- Carries a hanging picking robot and joins it to the customer's frame. 150 a year, dry hall.
- Datum: robot axis, x along one arm. The pattern below the plate repeats every 120°.
- Frame, flat on top: six M10 screws on a 140 mm circle from 30°; two 8 mm dowels at (0, ±50).
- Three gearbox brackets below, edges 120 x 25 mm over x 20 to 140, y -75 to -50: M8 threads 16 deep at (62, -62.5) and (98, -62.5); 6 mm dowels, 8 proud, at (30, -62.5) and (130, -62.5).
- Three gussets below, 25 mm wide, x 45 to 86: M8 thread at (57, 0); 6 mm dowels at (50, -7.5) and (74, 0).
- A 68 mm gearbox passes up through the middle.
- Each bracket brings 193 Nm about its cross axis, and about 850 Nm when an arm hits its stop.
- Protective earth, M6, reachable from the side.

The frame lies flat on this plate, so no screw head may stand proud. It is milled from 20 mm 6061 plate. The nine M8 heads sit in 9 mm counterbores, 1 mm below the face, with 11 mm of metal under them. An M8 x 25 then reaches 14 mm into the 16 mm threads. The M10 threads use the full 20 mm.

On a stop, a bracket tilts about the end of its 120 mm edge. The further screw pulls 850,000 x 78 / (42² + 78²) = 8.4 kN, or about 120 MPa under its head.

Each bracket and gusset has one dowel in a round hole and one in an 8 x 6.03 mm slot that points at the first. The slot sets the angle and forgives the spacing. The centre bore is 70 mm, 1 mm clear all round the gearbox. Three wings cover the brackets, and the earth thread goes into the edge of one.

The model, in FreeCAD:

```python
"""Head plate."""

import math

import FreeCAD as App
import Part
from FreeCAD import Vector

ARMS = (0, 120, 240)
SHOULDER_R = 80
LEAD = 0.5
PITCH = {3: 0.5, 4: 0.7, 5: 0.8, 6: 1.0, 8: 1.25, 10: 1.5}
TAP_DRILL = {3: 2.5, 4: 3.3, 5: 4.2, 6: 5.0, 8: 6.8, 10: 8.5}
CLEAR = {3: 3.4, 4: 4.5, 5: 5.5, 6: 6.6, 8: 9.0}
COUNTERBORE = {4: 8, 5: 10, 6: 11, 8: 15}
DRILL_PAST = 3  # pitches of drilled hole under a thread
DOWEL_D = 6
DOWEL_HOLE = 9
DOWEL_SLOT_L, DOWEL_SLOT_PLAY = 8, 0.03  # a dowel that only clocks a piece stands in a slot, which points at the dowel that locates it
HEAD_T = 20
HEAD_EDGE, HEAD_CORNER_R = 89, 3
HEAD_NOTCH_X, HEAD_NOTCH_R = 100, 20
HEAD_KNEE_X, HEAD_KNEE_R = 10, 100
HEAD_BORE = 70
HEAD_SCREW_SINK = 9
CEILING_PCD, CEILING_SCREWS, CEILING_START = 140, 6, 30  # six M10 threads for the buyer's frame
CEILING_DOWEL_D, CEILING_DOWEL_DEPTH = 8, 12
CEILING_DOWELS = [(0, 50), (0, -50)]
EARTH_DEPTH = 12  # M6 for the protective earth in one wing's outer edge, left bare
BRACKET_IN, BRACKET_T, BRACKET_HALF = 50, 25, 60
BRACKET_BEVEL, BRACKET_BEVEL_ANGLE = 3, 30
BRACKET_BEVEL_DEPTH = BRACKET_BEVEL / math.tan(math.radians(BRACKET_BEVEL_ANGLE))
BRACKET_SCREWS_X = (-18, 18)
BRACKET_DOWELS_X = (-50, 50)
GUSSET_SCREW_X = 57
GUSSET_FOOT_X = 50
GUSSET_DOWELS = [(GUSSET_FOOT_X, -7.5), (74, 0)]  # the first locates each gusset under the head plate, the second clocks it
UP = Vector(0, 0, 1)
DOWN = Vector(0, 0, -1)


def polar(radius, angle):
    return radius * math.cos(math.radians(angle)), radius * math.sin(math.radians(angle))


def turned_by(point, angle):
    c, s = polar(1, angle)
    return point[0] * c - point[1] * s, point[0] * s + point[1] * c


def outline(points):
    """A face through points; a third number rounds that corner."""
    corners = [Vector(p[0], p[1], 0) for p in points]
    path = []
    for i, corner in enumerate(corners):
        if len(points[i]) == 2:
            path.append([corner])
            continue
        radius = points[i][2]
        back = (corners[i - 1] - corner).normalize()
        ahead = (corners[(i + 1) % len(corners)] - corner).normalize()
        half = back.getAngle(ahead) / 2
        run = radius / math.tan(half)
        middle = (back + ahead).normalize() * (radius / math.sin(half) - radius)
        path.append([corner + back * run, corner + middle, corner + ahead * run])
    edges = []
    for before, bend in zip(path[-1:] + path[:-1], path):
        edges.append(Part.LineSegment(before[-1], bend[0]).toShape())
        if len(bend) == 3:
            edges.append(Part.Arc(*bend).toShape())
    return Part.Face(Part.Wire(edges))


def drilled(mouth, inward, diameter, depth):
    return Part.makeCylinder(diameter / 2, depth, mouth, inward)


def seat(mouth, inward, diameter, depth, lead=LEAD):
    """A bore that something fits, with its lead-in."""
    return [drilled(mouth, inward, diameter, depth),
            Part.makeCone(diameter / 2 + lead, diameter / 2 - lead, 2 * lead, mouth, inward)]


def dowel_slot(z, lead=0):
    """Along x, around the origin."""
    r = (DOWEL_D + DOWEL_SLOT_PLAY) / 2 + lead
    x = (DOWEL_SLOT_L - DOWEL_D - DOWEL_SLOT_PLAY) / 2
    return Part.Wire([
        Part.LineSegment(Vector(-x, -r, z), Vector(x, -r, z)).toShape(),
        Part.Arc(Vector(x, -r, z), Vector(x + r, 0, z), Vector(x, r, z)).toShape(),
        Part.LineSegment(Vector(x, r, z), Vector(-x, r, z)).toShape(),
        Part.Arc(Vector(-x, r, z), Vector(-x - r, 0, z), Vector(-x, -r, z)).toShape(),
    ])


def slotted(slot, hole):
    """A dowel's slot, with its lead-in."""
    mouth = Vector(*slot, 0)
    along = mouth - Vector(*hole, 0)
    place = App.Placement(mouth, App.Rotation(Vector(1, 0, 0), along)).toMatrix()
    straight = Part.Face(dowel_slot(0)).extrude(UP * DOWEL_HOLE)
    lead_in = Part.makeLoft([dowel_slot(0, LEAD), dowel_slot(2 * LEAD, -LEAD)], True, True)
    return [straight.transformed(place), lead_in.transformed(place)]


def tapped(mouth, inward, size, depth):
    """A blind thread, with the tap drill's room under it."""
    return [drilled(mouth, inward, size, depth),
            drilled(mouth, inward, TAP_DRILL[size], depth + DRILL_PAST * PITCH[size])]


def counterbored(mouth, inward, size, sink, depth):
    return [drilled(mouth, inward, COUNTERBORE[size], sink),
            drilled(mouth, inward, CLEAR[size], depth)]


BRACKET_MID = -BRACKET_IN - BRACKET_T / 2
HEAD_SCREWS = [turned_by(p, a) for a in ARMS for p in [*((SHOULDER_R + x, BRACKET_MID) for x in BRACKET_SCREWS_X), (GUSSET_SCREW_X, 0)]]
DOWEL_PAIRS = [[(SHOULDER_R + x, BRACKET_MID) for x in BRACKET_DOWELS_X], GUSSET_DOWELS]  # of one wing: the inner dowel has a round hole, the outer a slot
HEAD_DOWELS = [turned_by(p, a) for a in ARMS for pair in DOWEL_PAIRS for p in pair]
HEAD_DOWEL_HOLES, HEAD_DOWEL_SLOTS = HEAD_DOWELS[::2], HEAD_DOWELS[1::2]
EARTH = Vector(*turned_by((SHOULDER_R, -HEAD_EDGE), ARMS[1]), HEAD_T / 2), Vector(*turned_by((0, 1), ARMS[1]), 0)  # mouth and way in


def head_outline():
    tip = SHOULDER_R + BRACKET_HALF
    wing = [(HEAD_KNEE_X, -HEAD_EDGE, HEAD_KNEE_R), (tip, -HEAD_EDGE, HEAD_CORNER_R), (tip, -BRACKET_IN - BRACKET_BEVEL_DEPTH),
            (tip - BRACKET_BEVEL, -BRACKET_IN), (HEAD_NOTCH_X, -BRACKET_IN, HEAD_NOTCH_R)]
    return outline([(*turned_by(p, a), *p[2:]) for a in ARMS for p in wing])


plate = head_outline().extrude(UP * HEAD_T)

holes = seat(Vector(0, 0, HEAD_T), DOWN, HEAD_BORE, HEAD_T)
for x, y in HEAD_SCREWS:
    holes += counterbored(Vector(x, y, HEAD_T), DOWN, 8, HEAD_SCREW_SINK, HEAD_T)
for i in range(CEILING_SCREWS):
    x, y = polar(CEILING_PCD / 2, CEILING_START + i * 360 / CEILING_SCREWS)
    holes.append(drilled(Vector(x, y, HEAD_T), DOWN, 10, HEAD_T))
for x, y in CEILING_DOWELS:
    holes += seat(Vector(x, y, HEAD_T), DOWN, CEILING_DOWEL_D, CEILING_DOWEL_DEPTH)
holes += tapped(*EARTH, 6, EARTH_DEPTH)
for x, y in HEAD_DOWEL_HOLES:
    holes += seat(Vector(x, y, 0), UP, DOWEL_D, DOWEL_HOLE)
for hole, slot in zip(HEAD_DOWEL_HOLES, HEAD_DOWEL_SLOTS):
    holes += slotted(slot, hole)

for tool in holes:
    plate = plate.cut(tool)

result = plate
Part.show(result)
```
